- Sits on top of a drone's carbon propeller hub, under the bolt heads, and turns with it at up to 2,200 rpm.
- Hub: flat top face 96 mm across, with a 25.4 mm centre bore; the shaft's spigot ends 2 mm below that face.
- Six M8 button-head bolts on a 75 mm circle, heads 14 mm across, each tightened to about 10 kN.
- The joint passes 95 N m and 1,117 N of lift.
- Rain, dust and spray.
- The propeller comes off in the field; 40 plates a year.

Bolt heads bearing directly on the carbon would press it with 10,000 N / 97 mm² = 103 MPa, enough to crush the resin. A plate across the whole hub brings the mean to 60 kN over about 6,100 mm², or 9.8 MPa, but the load gathers round the bolts. Spreading at 30° through 6 mm, it leaves each head over a circle of 14 + 2 × 6 × tan 30° = 20.9 mm. Less the bolt hole that is about 285 mm², so the carbon there sees 10,000 N / 285 mm² = 35 MPa, a third of what the bare heads would give.

It is turned from 6061-T6, which keeps it concentric and so in balance, then drilled on the mill and anodised. The diameter is 94 mm, just inside the hub's edge. The heads reach out to a radius of 44.5 mm, so the 2 mm rounding of the top edge, which starts at 45 mm, leaves them fully on the flat. Six millimetres of thickness gives the load that spread. The holes are 8.5 mm. The centre has a 20 mm hole.

CAD program (build123d, mm):

```python
"""Crush plate."""

import math
from build123d import *

CUT = Mode.SUBTRACT


def polar(r, degrees):
    return r * math.cos(math.radians(degrees)), r * math.sin(math.radians(degrees))


PROP_CIRCLE = 75
PROP_HOLE = 8.5
PROP_BOLTS = [polar(PROP_CIRCLE / 2, 30 + 60 * k) for k in range(6)]
CRUSH_D = 94
CRUSH_T = 6
CRUSH_HOLE = 20
CRUSH_EDGE = 2


def bore(points, d, z0, z1, mode=CUT):
    with Locations(*[(*p, (z0 + z1) / 2) for p in points]):
        Cylinder(d / 2, abs(z1 - z0), mode=mode)


def figure(spec):
    """A circle (x, y, d), a rounded rectangle (x, y, w, h, r), or a list of corners (x, y) and (x, y, radius)."""
    with BuildSketch() as s:
        if isinstance(spec, list):
            area = sum(a[0] * b[1] - a[1] * b[0] for a, b in zip(spec, spec[1:] + spec[:1]))
            Polygon(*[p[:2] for p in (spec if area > 0 else spec[::-1])], align=None)
            for p in spec:
                if len(p) > 2:
                    fillet(s.vertices().sort_by_distance(p[:2])[0], p[2])
        else:
            with Locations(spec[:2]):
                Circle(spec[2] / 2) if len(spec) == 3 else RectangleRounded(*spec[2:])
    return s.sketch


def sketch(outline, cuts=(), plane=Plane.XY):
    with BuildSketch(plane) as s:
        add(figure(outline))
        if cuts:
            add([figure(c) for c in cuts], mode=CUT)
    return s.sketch


def turned(*profile):
    """Half a section, as (radius, z) corners."""
    return sketch(list(profile), plane=Plane.XZ)


r = CRUSH_D / 2
with BuildPart() as plate:
    revolve(turned((CRUSH_HOLE / 2, 0), (r, 0), (r, CRUSH_T, CRUSH_EDGE), (CRUSH_HOLE / 2, CRUSH_T)), Axis.Z)
    bore(PROP_BOLTS, PROP_HOLE, 0, CRUSH_T)

result = plate.part
```
